This body joins a resist pump's outlet to a tube and holds the valve seat. Origin: where the outlet's axis meets the valve's axis; x up, y away from the pump, z toward the actuator.

- Pump: side face at y -12, with a 7.3 mm socket 4.7 mm deep along y.
- Steel plate at z -6.5, with M2.5 threads on an 18 mm square. It alone sets the valve's position.
- Actuator: 23 mm square, standing at z 8.5; its 20.9 mm spigot presses a diaphragm rim, 20.9 mm across and 1.5 mm thick, through an O-ring with about 180 N. The rim's underside lies at z 5.
- Poppet: 6.5 mm across, its face at z 4 when shut and 4.6 when open.
- Tube: 4 x 3 mm, leaving upward, with a sleeve and an M9 x 1 nut 16 mm long.

Resist and solvents reach 0.2 MPa. Gas must escape upward. 1,000 a year.

Resist runs through the body, so it is one piece of PTFE. The nipple and the stub are turned at right angles from rod; the 23 mm square and the bowl are then milled.

The pump's flow turns toward the actuator through a 2.5 mm hole, which ends in a seat at z 4. The bowl round it is 17 mm across, and its outlet hole sits 7 mm above the axis, almost at the top of the bowl, so that gas leaves with the liquid.

The diaphragm's rim bears on a raised land from 17 to 19 mm diameter: 180 / 56.5 = 3.2 MPa. The actuator itself stands on the body's top face.

The stub is 7.0 mm in the 7.3 mm socket and carries a 5 x 1.5 O-ring, squeezed to 1.15 mm. It can float, so it never fights the plate for position.

CAD program (CadQuery, mm):

```python
"""Filter valve body. An angle body: the stub leads from the pump under the seat, and the nipple from the top of the bowl to the filter."""

from math import radians, sin, sqrt, tan
import cadquery as cq

CLEAR = {2: 2.4, 2.5: 2.9, 3: 3.4, 4: 4.5}
EDGE = 0.3
TUBE, TUBE_BORE, BORE, SHANK, RECESS, THREAD, PITCH, NUT_L, NUT_END = 4, 3, 2.5, 4.5, 5.6, 9, 1, 16, 1.5  # 4 x 3 tube, M9 x 1
NOSE_ANGLE = 30
SLEEVE_GRIP = 6
SLEEVE_FLANGE_L = 1
TUBE_THINNING = 0.75
MOUTH_Z = -4.5
SLEEVE_SEAT_Z = -7.4
TAIL_BITE = 0.06  # how far the nut drives the sleeve's tail into its cone, where it seals
TUBE_PINCH = 0.25  # the share of the tube's wall by which a nut pinches it
GAUGE_T = 1.5
VALVE_W = 23
VALVE_SCREW_PITCH = 18
VALVE_UNDER = 6.5
VALVE_TOP = 8.5
RIM_D = 21
RIM_Z = 5
LAND_D = 19
LAND_H = 0.2
BOWL_D, BOWL_Z, SEAT_D, SEAT_Z, SEAT_CHAMFER = 17, 2.8, 5, 4, 0.5
SIDE_HOLE_X, PASSAGE_D, PASSAGE_OVERRUN, PASSAGE_SHORT = 7, 2.5, 1, 0.5
RING_GROOVE_W = 2
STUB_L = 5
STUB_LAND = 1
SOCKET, PLAY, RING_BORE = 7.3, 0.3, 5  # the stub floats on its O-ring, so that the backing plate alone sets the filter valve's height


def turned(plane, outline):
    """A round piece about the y of a plane, from the (radius, height) corners of its outline."""
    points = [(0, outline[0][1]), *outline, (0, outline[-1][1])]
    return cq.Workplane(plane).polyline(points).close().revolve(360, (0, 0, 0), (0, 1, 0))


def drill(plane, d, depth):
    """A hole's tool that runs down the -y of a plane and ends in the drill's point."""
    point = d / 2 / tan(radians(59))
    return (
        cq.Workplane(plane)
        .polyline([(0, 0), (d / 2, 0), (d / 2, -depth), (0, -depth - point)])
        .close()
        .revolve(360, (0, 0, 0), (0, 1, 0))
    )


def make_up():
    """How far a nut goes from finger-tight, as drawn, until it has pinched the tube: a quarter turn on a 4 mm tube."""
    return TUBE_PINCH * (TUBE - TUBE_BORE) / 2 / sin(radians(NOSE_ANGLE))


def nipple_length():
    """From the tip of the sleeve to the shoulder. GAUGE_T stays free between the tightened nut and the shoulder, so the nut bears on its tube alone and can be retightened."""
    return NUT_L - NUT_END + make_up() + GAUGE_T


def bell_d():
    """Across the tube where it is stretched over the sleeve."""
    return SHANK + (TUBE - TUBE_BORE) * TUBE_THINNING


def on_tail(d):
    """The corner at which the sleeve's tail, and the cone that seats it, have narrowed to d."""
    return d / 2, (d - bell_d()) / 2 / tan(radians(NOSE_ANGLE)) - SLEEVE_GRIP - SLEEVE_FLANGE_L


def nipple(plane):
    """From the mouth back to the shoulder. The thread runs out under the nut's skirt, so that no relief weakens the root."""
    crest, depth, foot = THREAD / 2, 0.7 * PITCH, -nipple_length()
    bulge = EDGE * (1 - sqrt(0.5))
    return (
        cq.Workplane(plane)
        .moveTo(0, MOUTH_Z)
        .lineTo(crest - depth, MOUTH_Z)
        .lineTo(crest, MOUTH_Z - depth)
        .lineTo(crest, foot + EDGE)
        .threePointArc((crest + bulge, foot + bulge), (crest + EDGE, foot))
        .lineTo(0, foot)
        .close()
        .revolve(360, (0, 0, 0), (0, 1, 0))
    )


def nipple_inside():
    """From the mouth in to the passage."""
    room, (throat, end) = RECESS / 2, on_tail(BORE)
    cone = throat + (SLEEVE_SEAT_Z - end - TAIL_BITE) * tan(radians(NOSE_ANGLE))
    return [(room + EDGE, MOUTH_Z), (room, MOUTH_Z - EDGE), (room, SLEEVE_SEAT_Z), (cone, SLEEVE_SEAT_Z), (throat, end + TAIL_BITE)]


def stub_outline(length):
    """From the tip back: a stub that plugs into the pump head, where an O-ring seals it radially however the PTFE settles."""
    r, root, groove_end = (SOCKET - PLAY) / 2, RING_BORE / 2, -STUB_LAND - RING_GROOVE_W
    return [(r - EDGE, 0), (r, -EDGE), (r, -STUB_LAND), (root, -STUB_LAND), (root, groove_end), (r, groove_end), (r, -length)]


def valve_block(under):
    """The square with its seat and bowl. Its top face stops the cylinder, with 1.4 MPa; the raised land round the bowl bears only an O-ring's 180 N, 3.2 MPa."""
    block = (
        cq.Workplane("XY")
        .workplane(offset=-under)
        .rect(VALVE_W, VALVE_W)
        .rarray(VALVE_SCREW_PITCH, VALVE_SCREW_PITCH, 2, 2)
        .circle(CLEAR[2.5] / 2)
        .extrude(under + VALVE_TOP)
    )
    bowl = [(RIM_D / 2 + EDGE, VALVE_TOP), (RIM_D / 2, VALVE_TOP - EDGE), (RIM_D / 2, RIM_Z - LAND_H), (LAND_D / 2, RIM_Z - LAND_H), (LAND_D / 2, RIM_Z),
            (BOWL_D / 2, RIM_Z), (BOWL_D / 2, BOWL_Z), (SEAT_D / 2, BOWL_Z), (SEAT_D / 2, SEAT_Z - SEAT_CHAMFER), (SEAT_D / 2 - SEAT_CHAMFER, SEAT_Z)]
    block = block.cut(turned(cq.Plane.named("XZ"), bowl))
    for x in (0, SIDE_HOLE_X):
        block = block.cut(drill(cq.Plane.named("XZ", (x, 0, SEAT_Z)), PASSAGE_D, SEAT_Z + PASSAGE_OVERRUN))
    return block


SHORT_REACH = VALVE_W / 2 + nipple_length()
# The y of each plane points out of the body, along the axis of its fitting
BOWL_TIP = cq.Plane(origin=(SHORT_REACH, 0, 0), xDir=(0, 1, 0), normal=(0, 0, -1))
VALVE_STUB = cq.Plane(origin=(0, -VALVE_W / 2 - STUB_L, 0), xDir=(1, 0, 0), normal=(0, 0, -1))

body = (
    valve_block(VALVE_UNDER)
    .union(nipple(BOWL_TIP))
    .cut(turned(BOWL_TIP, nipple_inside()))
    .cut(drill(BOWL_TIP, BORE, SHORT_REACH - SIDE_HOLE_X - PASSAGE_SHORT))
    .union(turned(VALVE_STUB, stub_outline(STUB_L)))
    .cut(drill(VALVE_STUB, PASSAGE_D, STUB_L + VALVE_W / 2 - PASSAGE_SHORT))
)

result = body
```
